We need nine of these a year. Eight are upper rails of the track frames on a small tracked vehicle, and one is a roof member.

Datum: the first hole's centre. Cross axles and pins, all 4.8 mm across and parallel, pass through at 0, 8, 16 and so on to 64 mm in a straight line. In a rail, the axle at 0 turns at up to 234 rpm and presses on the piece with up to 30 N. This bends it by up to 0.5 N·m at the nearest pin.

Neighbouring layers lie 8.0 mm apart, centre to centre, and so do neighbouring rows. A pin's collar, 6.0 mm across and 1.5 mm thick, sits half in each layer. Its sprung lip, 5.3 mm across, must catch 7.0 mm from the collar's middle. Track links sweep past the first hole's end at 4.5 mm from the axle's centre. Expect snow and grit.

Nine positions in a line give a straight beam with nine round holes at 8 mm pitch. I sinter it in PA12, which stays tough in the cold and serves as a plain bearing, and ream the holes to 4.9 mm. That leaves the axle 0.1 mm of play.

The beam is 7.8 mm thick in its 8.0 mm layer. Both ends of each hole have a counterbore 6.2 mm across and 0.8 mm deep. It takes half a collar on one side, and on the other it gives the lip an edge to catch. The plain bore between them is 6.2 mm long. On the tips of a cross axle, 1.8 mm wide, 30 N makes about 2.7 MPa.

The beam is 7.4 mm wide with round ends of 3.7 mm radius, so the links pass with 0.8 mm to spare. At a hole, 500 N·mm on a section modulus of 46 mm³ is 11 MPa, which PA12 bears easily. Shallow waisted pockets, 0.6 mm deep, lie between the holes on both faces.

CAD program (CadQuery, mm):

```python
"""Beam 9."""

import cadquery as cq

M = 8  # hole pitch
BEAM_W, BEAM_T = 7.4, 7.8  # across the beam, and along its holes
HOLE_D, BORE_D, BORE_DEPTH = 4.9, 6.2, 0.8  # Technic pin hole and its counterbore
RIM, POCKET_WEB, POCKET_DEPTH = 1.1, 0.65, 0.6  # the pockets of a beam: wall to its edge and to the counterbores

first = 9
length = (first - 1) * M

beam = (
    cq.Workplane("XY", origin=(length / 2, 0, 0))
    .slot2D(length + BEAM_W, BEAM_W)
    .rarray(M, 1, first, 1)
    .circle(HOLE_D / 2)
    .extrude(BEAM_T / 2, both=True)
)

top = cq.Plane(origin=(length / 2, 0, BEAM_T / 2))
counterbores = cq.Workplane(top).rarray(M, 1, first, 1).circle(BORE_D / 2).extrude(-BORE_DEPTH)

# The waisted pocket between two holes of a beam, in both faces.
webs = cq.Workplane(top).rarray(M, 1, first, 1).circle(BORE_D / 2 + POCKET_WEB).extrude(-POCKET_DEPTH)
pockets = (
    cq.Workplane(top)
    .rarray(M, 1, first - 1, 1)
    .rect(M / 2, BEAM_W - 2 * RIM)
    .extrude(-POCKET_DEPTH)
    .cut(webs)
)

recesses = counterbores.union(pockets)
result = beam.cut(recesses).cut(recesses.mirror("XY"))
```
